Between a 2,000 mm platen and its bearing sits the turntable, which carries 20 t and 21 kN m; 20 are built a year. Depths count down from the platen's underside, which has a 400 mm recess, 17 mm deep, six M30 screws on radius 500 mm from 30°, four M24 on 450 from 45° and four 25 mm dowels on 375 from 0°. At 152 mm lies a 2 mm disc on the bearing's inner ring (bore 950, outside 1,130 mm), held by 54 M16 screws on radius 495, 6° apart from 0° save where the six M30 screws stand. At 170 mm a gear wheel of 1,320 mm bore hangs from 24 M12 screws on radius 684 from 7.5°, with two 12 mm dowels between them at 45° and 225°. The fixed oil housing's rim, 880 mm in radius, ends at 50 mm; its lip seal, on radius 862, runs against a face at 40 mm. Coolant falls outside. The spaces inside the wheel must breathe into the oil room. An angle encoder's post rises through the middle, in a room 300 mm across that coolant must not reach. At 270° sit a zero plate, 56 x 24 mm, on radius 902 and 47 mm down, and the home switch's dog, 50 x 20 mm, on radius 703 and 145 mm down; each has two M6 screws, 34 and 30 mm apart.

One iron casting joins all these faces, and turning them on one piece keeps them true to the axis. GJL-300 is stiff enough and damps vibration; a foam pattern suits 20 a year.

A 40 mm web carries two rings on its underside. The hub, radii 460 to 582 mm, sits on the disc, and its lip centres on the bearing. The outer ring, radii 647 to 705 mm, seats and pilots the wheel. Twelve ribs, 36 mm thick, tie the two together.

Just inside the hub the web thickens to 75 mm, because the M24 holes are drilled 53 mm deep and would break through 40. A spigot 15 mm high enters the platen.

The skirt hangs 12 mm past the housing's rim with a 4 mm gap, so coolant drips off outside the seal. Two 20 mm holes through outer ring and hub let the inner spaces breathe.

CAD program (CadQuery, mm):

```python
"""Turntable."""

from math import cos, dist, radians, sin
import cadquery as cq

PITCH = {4: 0.7, 5: 0.8, 6: 1, 8: 1.25, 10: 1.5, 12: 1.75, 16: 2, 24: 3, 30: 3.5, 36: 4}  # ISO 261
CORE = {4: 3.3, 5: 4.2, 6: 5, 8: 6.8, 10: 8.5, 12: 10.2, 16: 14, 24: 21, 30: 26.5, 36: 32}
CLEAR = {4: 4.5, 5: 5.5, 6: 6.6, 8: 9, 10: 11, 12: 13.5, 16: 17.5, 24: 26, 30: 33}  # ISO 273
SINK = {4: 8, 5: 10, 6: 11, 8: 15, 10: 18, 12: 20, 16: 26, 24: 40, 30: 50}  # DIN 974
GROOVE = {2: (1.6, 2.8), 3: (2.4, 4.1), 4: (3.2, 5.4), 5.3: (4.3, 7.2)}  # O-ring grooves by cord: depth, width
DOWN = (0, 0, -1)
PILOT_PLAY = 0.04  # on the diameter of the lip that goes over the bearing; it is turned to the bearing's measured size
RING_PLAY = 0.2  # off the diameter of the pilots for wheel and platen, which are centred by dial gauge, screwed tight, and only then reamed with the turntable
DOWEL_ROOM = 5  # under a dowel in its blind hole
LEAD_IN = (1, 3)
TOP_Z = 600
PLATEN_T = 210
PLATEN_Z = TOP_Z - PLATEN_T
PLATEN_BOLTS = (500, 6, 30)
PLATEN_SCREWS = (450, 4, 45)
PLATEN_DOWELS = (375, 4, 0)
PLATEN_DOWEL = (25, 100)
SPIGOT_D, SPIGOT_H = 400, 15  # the platen's recess, and how far the spigot enters it
SPIGOT_SEAL = (436, 4)  # O-ring that keeps coolant from the encoder: mean diameter, cord
CAST_R = 10  # corners of cored rooms
CENTRE_ROOM_R = 150
RING_R = 880
BEARING_BORE = 950
BEARING_H = 132
BEARING_WASHER_D = 1130
BEARING_Z = 104
BEARING_INNER = (495, 60, 0)
BEARING_SCREW = 16
DISC_Z = BEARING_Z + BEARING_H
DISC_T = 2
HUB_Z = DISC_Z + DISC_T
SKIRT_R, SKIRT_Z = 905, 328
SKIRT_GAP, WEB_Z = 4, 350
HUB_R, HUB_PILOT_L, HUB_RELIEF, HUB_SINK, BOLT_RING_R, BOLT_RING_Z = (460, 582), 14, 3, 72, 345, 315
TURNTABLE_RIBS, TURNTABLE_RIB, TURNTABLE_RIB_Z = 12, 36, 288
ZERO_PLATE = (56, 24)
ZERO_Z = 343
ZERO_SCREW_X = 17
ZERO_FLAT = 3
DOG = (50, 20)
DOG_Z = 245
DOG_SCREW_X = 15
DOG_FLAT = 2
WORM_Z = 190
WHEEL_W, WHEEL_BORE, WHEEL_PILOT_L = 60, 1320, 20
WHEEL_SCREWS, WHEEL_DOWELS, WHEEL_DOWEL = (684, 24, 7.5), (684, 2, 45), (12, 60)
WHEEL_SEAT_Z = WORM_Z + WHEEL_W / 2
CARRIER_R = (647, 705)  # the turntable's ring that carries the wheel
CARRIER_VENTS, CARRIER_VENT_Z, CARRIER_VENT_D = (15, 195), 280, 20  # through ring and hub, between screws and ribs, above the worm's splash


def polar(r, angle):
    return r * cos(radians(angle)), r * sin(radians(angle))


def circle(pattern):
    """The points of a hole circle."""
    r, count, first = pattern
    return [polar(r, first + k * 360 / count) for k in range(count)]


def tap(d, depth):
    """The cboreHole sizes of a tapped hole: the thread, and the core drilled deeper."""
    return CORE[d], d, depth, depth + 3 * PITCH[d]


HUB_POINTS = [p for p in circle(BEARING_INNER) if all(dist(p, bolt) > SINK[BEARING_SCREW] for bolt in circle(PLATEN_BOLTS))]
TURNTABLE_FLATS = [
    ((0, ZERO_FLAT - SKIRT_R, ZERO_Z - PLATEN_Z), ZERO_PLATE, ZERO_SCREW_X),
    ((0, DOG_FLAT - CARRIER_R[1], DOG_Z - PLATEN_Z), DOG, DOG_SCREW_X),
]


def turntable_faces():
    """The turned faces in the half section: bore, spigot, top, skirt and seal land; the wheel's seat; the bearing's seat."""
    hub, web, seat, skirt = (z - PLATEN_Z for z in (HUB_Z, WEB_Z, WHEEL_SEAT_Z, SKIRT_Z))
    spigot, wheel = ((d - RING_PLAY) / 2 for d in (SPIGOT_D, WHEEL_BORE))
    pilot, lip = (BEARING_WASHER_D + PILOT_PLAY) / 2, RING_R + SKIRT_GAP
    return ([(CENTRE_ROOM_R, web), (CENTRE_ROOM_R, SPIGOT_H), (spigot - 3, SPIGOT_H), (spigot, SPIGOT_H - 3), (spigot, 0), (SKIRT_R - 2, 0), (SKIRT_R, -2),
             (SKIRT_R, skirt), (lip, skirt), (lip, web)],
            [(CARRIER_R[1], seat), (wheel, seat), (wheel, seat - WHEEL_PILOT_L + 2), (wheel - 2, seat - WHEEL_PILOT_L), (CARRIER_R[0], seat - WHEEL_PILOT_L)],
            [(HUB_R[1], hub - HUB_PILOT_L), (pilot + LEAD_IN[0], hub - HUB_PILOT_L), (pilot, hub - HUB_PILOT_L + LEAD_IN[1]), (pilot, hub),
             (BEARING_BORE / 2, hub), (BEARING_BORE / 2 - HUB_RELIEF, hub + HUB_RELIEF), (HUB_R[0], hub + HUB_RELIEF)])


def turntable_body():
    """Its origin is the middle of the face that carries the platen."""
    web, bolt_ring, rib = (z - PLATEN_Z for z in (WEB_Z, BOLT_RING_Z, TURNTABLE_RIB_Z))
    top, wheel_seat, bearing_seat = turntable_faces()
    r = CAST_R
    points = [*top, (CARRIER_R[1], web), *wheel_seat, (CARRIER_R[0], web), (HUB_R[1], web), *bearing_seat,
              (HUB_R[0], bolt_ring), (BOLT_RING_R, bolt_ring), (BOLT_RING_R, web)]
    # the cast corners all lie between the bolt ring's underside and the web's
    cast_corners = cq.selectors.BoxSelector((BOLT_RING_R - 5, bolt_ring - 5, -1), (CARRIER_R[1] + 5, web + 5, 1))
    section = cq.Sketch().polygon([*points, points[0]]).vertices(cast_corners).fillet(r)
    ribs = (
        cq.Workplane("XY", origin=(0, 0, rib))
        .polarArray(HUB_R[1] - r, 0, 360, TURNTABLE_RIBS)
        .rect(CARRIER_R[0] - HUB_R[1] + 2 * r, TURNTABLE_RIB, centered=(False, True))
        .extrude(web - rib + r)
    )
    return cq.Workplane("XZ").placeSketch(section).revolve(360, (0, 0, 0), (0, 1, 0)).union(ribs)


# Top: seal groove, hub screws, platen dowels, bolts and screws
depth, width = GROOVE[SPIGOT_SEAL[1]]
turntable = (
    turntable_body()
    .copyWorkplane(cq.Workplane("XY"))
    .circle((SPIGOT_SEAL[0] + width) / 2)
    .circle((SPIGOT_SEAL[0] - width) / 2)
    .cutBlind(-depth)
    .pushPoints(HUB_POINTS)
    .cboreHole(CLEAR[BEARING_SCREW], SINK[BEARING_SCREW], HUB_SINK, PLATEN_Z - HUB_Z)
    .pushPoints(circle(PLATEN_DOWELS))
    .hole(PLATEN_DOWEL[0], PLATEN_DOWEL[1] / 2 + DOWEL_ROOM)
    .pushPoints(circle(PLATEN_BOLTS))
    .cboreHole(*tap(30, 52))
    .pushPoints(circle(PLATEN_SCREWS))
    .cboreHole(*tap(24, 44))
)

# Wheel's seat, seen from below: x and y change places, which leaves both hole circles as they are
wheel_seat = cq.Plane(origin=(0, 0, WHEEL_SEAT_Z - PLATEN_Z), xDir=(0, 1, 0), normal=DOWN)
turntable = (
    turntable.copyWorkplane(cq.Workplane(wheel_seat))
    .pushPoints(circle(WHEEL_DOWELS))
    .hole(WHEEL_DOWEL[0], WHEEL_DOWEL[1] / 2 + DOWEL_ROOM)
    .pushPoints(circle(WHEEL_SCREWS))
    .cboreHole(*tap(12, 27))
)

# Flats for the zero plate and the dog, with their screws
for place, (w, h), x in TURNTABLE_FLATS:
    turntable = (
        turntable.copyWorkplane(cq.Workplane("XZ", origin=place))
        .rect(3 * w, h + 1)
        .cutBlind(5)
        .pushPoints([(-x, 0), (x, 0)])
        .cboreHole(*tap(6, 12))
    )

# Vents
vent = (
    cq.Workplane("YZ", origin=(CARRIER_R[1] + 1, 0, CARRIER_VENT_Z - PLATEN_Z))
    .circle(CARRIER_VENT_D / 2)
    .extrude(-(CARRIER_R[1] - HUB_R[0] + CAST_R))
)
for a in CARRIER_VENTS:
    turntable = turntable.cut(vent.rotate((0, 0, 0), (0, 0, 1), a))

result = turntable
```
